The probe carrier of a crawler hangs on two arms, one above the other. On its right side, this block joins the arms' front pivots to the carrier's back plate.

Datum: the carrier's roll axis, at the plate's rear face.
- The plate is 4 mm thick, with 4.5 mm holes 28.5 mm out and 15 up, and 27 out and 6 down. The lower one is countersunk.
- The pivots point outward, 6 mm behind the plate, 10 mm above and 16.5 mm below the axis. Each is a 5.95 mm sleeve on an M4 screw and starts 34.9 mm out.
- The probe rolls inside the carrier and sweeps to 18 mm from the middle.
- When the probe strikes an edge, the lower pivot takes 370 N rearward and the upper 70 N forward, 7.6 mm outboard of the sleeves' start.
- Salt water. The plate, sleeves and screws are of stainless steel. 150 a year.

The strike pushes the plate back against this block, so the load enters by contact. The pivots take it 42.5 mm out, beyond the block, so the plate's screws also keep the block from turning. A plain solid block of 6061 does this, milled from bar and anodised.

It reaches from 18.5 to 34.9 mm out: half a millimetre clear of the rolling probe inside, and flush with the pivots' start outside. The outer face is the seat that keeps both sleeves square. It is 13 mm deep and 42 high, enough to back the plate over nearly its whole height.

Four M4 threads are cut straight into it. The pivots' are 11 mm deep, nearly three diameters, since the 370 N act 7.6 mm outboard and try to lever the sleeve off its face. The plate's go right through. The upper plate screw passes over the upper pivot's thread with about 1 mm of metal between them, so these two holes need true positions.

In salt water the stainless plate and screws eat the aluminium wherever it is bare, and the screws seize. So the block is anodised after tapping, threads and all. The plate and its screws go on with insulating paste, and the pivots' screws with thread lock and its activator, since thread lock sets poorly between stainless steel and anodised aluminium.

The part in CadQuery (millimetres):

```python
"""Right pivot block. Its origin is on the roll axis in the plate's front face, 4 mm ahead of the brief's datum; +x is outward, +y rearward, +z up."""

from math import cos, radians, sin
import cadquery as cq

PITCH = {2: 0.4, 2.5: 0.45, 3: 0.5, 4: 0.7, 5: 0.8, 6: 1, 8: 1.25, 10: 1.5}
ARM_BUSH_L = 15
PIVOT_Y = -83
PIVOT_Z = 46.5
PIVOT_SPAN = 26.5
ARM_L = 73.5
ARM_X = (35.5, 49.5)
ARM_DROP = 6.6
ARM_BUSH_X = (sum(ARM_X) - ARM_BUSH_L) / 2  # the arm's plastic bushes stand 0.5 mm out of it on each side, so that no metal rubs
ARM_ROOM = (ARM_BUSH_X - 0.1, ARM_BUSH_X + ARM_BUSH_L + 0.1)
FRONT_PIVOT_Y, FRONT_PIVOT_Z = PIVOT_Y - ARM_L * cos(radians(ARM_DROP)), PIVOT_Z - ARM_L * sin(radians(ARM_DROP))
ROLL_Y = -166
ROLL_Z = 28
BACK_T = 4
BLOCK_X, BLOCK_L, BLOCK_Z = (18.5, ARM_ROOM[0]), 13, (-22, 20)
BOLT_AT, LOW_SCREW_AT = (28.5, 15), (27, -6)


def tapped(points, d, depth):
    """Blind threads, with the tap drill's hole and point beyond them."""
    pitch = PITCH[d]
    core, deep = d - pitch, depth + 2 * pitch
    thread = (
        cq.Workplane("XY")
        .polyline([(0, 0), (0, d / 2), (-depth, d / 2), (-depth, core / 2), (-deep, core / 2), (-deep - 0.3 * core, 0)])
        .close()
        .revolve(360, (0, 0, 0), (1, 0, 0))
    )
    return cq.Workplane("XY").newObject([thread.translate(p).val() for p in points]).combine()


part = cq.Workplane("XY", origin=(BLOCK_X[0], BACK_T, BLOCK_Z[0])).box(
    BLOCK_X[1] - BLOCK_X[0], BLOCK_L, BLOCK_Z[1] - BLOCK_Z[0], centered=False
)
# all four threads take stainless screws in salt water, so the block is anodised after tapping
part = part.cut(tapped([(BLOCK_X[1], FRONT_PIVOT_Y - ROLL_Y, FRONT_PIVOT_Z - ROLL_Z - k * PIVOT_SPAN) for k in (0, 1)], 4, 11))
part = part.cut(
    cq.Workplane("XZ", origin=(0, BACK_T, 0))
    .pushPoints([BOLT_AT, LOW_SCREW_AT])
    .circle(4 / 2)
    .extrude(-BLOCK_L)
)

result = part
```
